This part fixes a sheet-metal fan wheel to its motor shaft inside an oven at up to 450 °C.

- Shaft: 8 mm, with a flat 0.5 mm deep over its last 16 mm. Take the shaft's end as datum.
- Wheel: a 0.91 mm disc of stainless steel 304 with a 14.1 mm hole. Its front face lies 14 mm behind the datum, and its blades start 46 mm from the axis.
- Nothing may stand out in front of the shaft's end.
- Torque 0.25 N m, 0.4 N m at starting; speed 1,400 rpm.
- The wheel must run true and come off toward the front with a hand tool.
- Quantity: 200 a year.

At 450 °C glue and aluminium are out. Stainless 304 matches the wheel, so the two can be welded and expand together.

The hub is turned from bar. A 14 mm spigot centres the disc and stands 2 mm out behind it, which gives the weld an edge. The disc seats on the shoulder of the 20 mm body, which runs forward 14 mm and ends flush with the shaft.

The bore is reamed to 8.03 mm so that the wheel runs true and still slides off. An M4 set screw, 7 mm from the front, bears on the flat. At starting it holds 0.4 N m / 3.5 mm = 114 N. The 6 mm wall gives it about eight turns of thread. Its hole is tapped in a jig after turning.

Thread locker does not survive 450 °C, and without a lock this screw would work loose on the running fan. It sits 0.5 mm deep, so once it is tight the rim of its hole is staked over it with a punch, lightly and at two points. A bar held against the hub's far side takes the blows, which would otherwise go into the motor's bearings. A hex key still turns the screw out; fit a new one each time and stake it afresh.

The model, in build123d:

```python
"""Fan hub. z = 0 is the wheel's rear face and z points to the front; the shaft's end, the brief's datum, lies at z = 14.91."""

import math
from collections import defaultdict
from build123d import *

RIB_DRAFT = 0.6
PITCH = {2.5: 0.45, 3: 0.5, 4: 0.7, 5: 0.8, 6: 1, 8: 1.25, 10: 1.5, 12: 1.5, 20: 1.5}
CLEARANCE = {2.5: 2.9, 2.9: 3.4, 3: 3.4, 4: 4.5, 4.2: 4.8, 5: 5.5, 6: 6.6, 8: 9}
PILOT = {2.9: 2.3, 4.2: 3.3}
CLINCH = {3: (4.2, 6.3, 1.5), 4: (5.4, 7.9, 2), 5: (6.4, 8.7, 2)}  # self-clinching nuts: hole, body and height
X, Y, Z = Vector(1, 0, 0), Vector(0, 1, 0), Vector(0, 0, 1)
GC = Pos(305, 0, 0)
GC_FRONT = 36
OVEN = GC * Pos(217, GC_FRONT, 240)
THIN = 0.91
FAN_Y = 196
FAN_HUB, FAN_SHAFT = (20, 14), 8
CUT = Mode.SUBTRACT
AXES = {"X": X, "Y": Y, "Z": Z}


def facing(point, way, x_way=None):
    """A place whose z points that way."""
    return Location(Plane(point, x_dir=x_way or (Y if abs(Vector(way).X) > 0.9 else X), z_dir=way))


def across(axis, at):
    """The sketch plane square to an axis; its coordinates are the other two, in the order x, y, z."""
    return {"X": Plane.YZ.offset(at), "Y": Plane.XZ.offset(-at), "Z": Plane.XY.offset(at)}[axis]


def outline(points):
    """A face through corners (u, v) or rounded corners (u, v, radius)."""
    corners, turns = [Vector(p[0], p[1]) for p in points], []
    for k, (p, here) in enumerate(zip(points, corners)):
        back, on = (corners[k - 1] - here).normalized(), (corners[(k + 1) % len(points)] - here).normalized()
        radius, half = p[2] if len(p) > 2 else 0, math.radians(back.get_angle(on)) / 2
        leg = radius / math.tan(half)
        turns.append((here + back * leg, radius and here + (back + on).normalized() * (radius / math.sin(half) - radius), here + on * leg))
    edges = []
    for k, (start, crown, end) in enumerate(turns):
        if (start - turns[k - 1][2]).length > 1e-6:
            edges.append(Edge.make_line(turns[k - 1][2], start))
        if (end - start).length > 1e-6:
            edges.append(Edge.make_three_point_arc(start, crown, end))
    return Face(Wire(edges))


def oblong(us, vs, radius=0):
    return [(us[0], vs[0], radius), (us[1], vs[0], radius), (us[1], vs[1], radius), (us[0], vs[1], radius)]


def prism(axis, span, *outlines, mode=Mode.ADD):
    """Sketches the outlines across an axis and extrudes them over the span."""
    with BuildSketch(across(axis, min(span))) as sketch:
        add([outline(points) for points in outlines])
    extrude(sketch.sketch, abs(span[1] - span[0]), dir=AXES[axis], mode=mode)


def rod(axis, span, d, centres=((0, 0),), mode=Mode.ADD):
    with BuildSketch(across(axis, min(span))) as sketch:
        with Locations(*centres):
            Circle(d / 2)
    extrude(sketch.sketch, abs(span[1] - span[0]), dir=AXES[axis], mode=mode)


def bore(axis, span, d, centres=((0, 0),)):
    rod(axis, span, d, centres, CUT)


def turned(profile, places=(Location(),), mode=Mode.ADD):
    """Revolves a profile of (radius, z) about the z of each place."""
    with BuildSketch(Plane.XZ) as sketch:
        add(outline(profile))
    solid = revolve(sketch.sketch, Axis.Z, mode=Mode.PRIVATE)
    add([place * solid for place in places], mode=mode)


def tube_profile(inside, outside, span):
    return oblong((inside / 2, outside / 2), span)


def tapped_profile(d, depth):
    """A blind tapped hole below z = 0: thread, tap drill and drill point."""
    core, floor = (d - PITCH[d]) / 2, depth + 2 * PITCH[d]
    return [(0, 0), (d / 2, 0), (d / 2, -depth), (core, -depth), (core, -floor), (0, -floor - 0.6 * core)]


class Screws:
    """Like screws that go in together: their size, their unit, the way their heads face, and where the heads bear."""

    KINDS = {"Cap": "ISO4762", "Button": "ISO7380", "Countersunk": "ISO10642", "Set": "ISO4026", "Tapping": "TAPPING"}
    places = defaultdict(list)

    def __init__(self, kind, d, length, unit, way, level, centres):
        self.kind, self.d, self.length, self.unit, self.centres = kind, d, length, unit, centres
        axis = "XYZ"[[abs(v) for v in way].index(1)]
        self.seats = [facing(across(axis, level).from_local_coords(c), way) for c in centres]
        self.way = Plane(unit * self.seats[0]).z_dir
        size = f"{'' if kind == 'Tapping' else 'M'}{d:g}x{length:g}"
        self.piece, self.standard = f"{kind} screw {size}", f"{self.KINDS[kind]} {size}"
        self.names = [f"{self.piece}-{len(self.places[self.piece]) + k + 1}" for k in range(len(centres))]
        self.places[self.piece] += [unit * seat for seat in self.seats]

    def cut(self, profile, unit=None, mode=CUT):
        turned(profile, [unit.inverse() * self.unit * seat for seat in self.seats] if unit else self.seats, mode)

    def clear(self, unit=None):
        """Clearance holes."""
        r, head = CLEARANCE[self.d] / 2, 1.12 * self.d + 0.05
        mouth = [(head, 0), (r, r - head)] if self.kind == "Countersunk" else [(r, 0)]
        self.cut([(0, 0), *mouth, (r, -self.length), (0, -self.length)], unit)

    def counterbore(self, depth, unit=None):
        self.clear(unit)
        self.cut(tube_profile(0, 1.5 * self.d + 1.5, (0, depth)), unit)

    def hole(self, d, unit=None, more=0):
        self.cut(tube_profile(0, d, (-self.length - more, 0)), unit)

    def tap(self, unit=None, more=4):
        """Through holes: tapped, or pilots for tapping screws."""
        self.hole(PILOT.get(self.d, self.d), unit, more)

    def clinch(self, unit=None):
        """Holes for self-clinching nuts."""
        self.hole(CLINCH[self.d][0], unit)

    def tap_blind(self, unit=None):
        self.cut(tapped_profile(self.d, self.length + 1.5 * PITCH[self.d]), unit)

    def bosses(self, start, end, unit=None, sunk=1):
        """Plastic bosses between two depths under the heads, sunk so far into their wall, and cored for a tapping screw or an insert."""
        tip, hole, slope = self.d + 0.1, PILOT.get(self.d, self.d + 1) / 2, math.tan(math.radians(RIB_DRAFT))
        seat, floor = self.length + 1.1, max(self.length + 1.1, end - sunk)
        core = [(hole + slope * seat / 2, 0), (hole + slope * (seat / 2 - floor), -floor)]
        self.cut([(0, -end), (tip + (end - start) * slope, -end), (tip, -start), (0, -start)], unit, Mode.ADD)
        self.cut([(0, 0), *core, (0, -floor)], unit)

    def ends(self, depth, way=1):
        """Places on the screws' axes, that deep under the heads: for nuts, standoffs and washers."""
        return [self.unit * seat * Pos(Z=-depth) * Rot(X=0 if way > 0 else 180) for seat in self.seats]

    @property
    def step(self):
        return put(self.names, self.way, self.length + 2)


def put(names, way=None, travel=30):
    names = [names] if isinstance(names, str) else names
    return {"put": names, "from": list(way), "travel": travel} if way else {"put": names}


def profile(section, axis, span):
    """A length of an extruded section: its outline less its hollows."""
    prism(axis, span, section[0])
    for hollow in section[1]:
        prism(axis, span, hollow, mode=CUT)


FAN = OVEN * facing((0, FAN_Y, 0), -Y)
FAN_SCREW = Screws("Set", 4, 6, FAN, Y, FAN_SHAFT / 2 - 0.5 + 6, [(0, THIN + FAN_HUB[1] / 2)])  # it sits 0.5 deep, and the rim of its hole is staked over it

r, top = FAN_HUB[0] / 2, THIN + FAN_HUB[1]
with BuildPart() as hub:
    turned([(FAN_SHAFT / 2 + 0.015, -2), (6.6, -2), (7, -1.6), (7, THIN), (r, THIN), (r, top - 0.5), (r - 0.5, top), (FAN_SHAFT / 2 + 0.015, top)])
    bore("Y", (0, r), 4, FAN_SCREW.centres)

result = hub.part
```
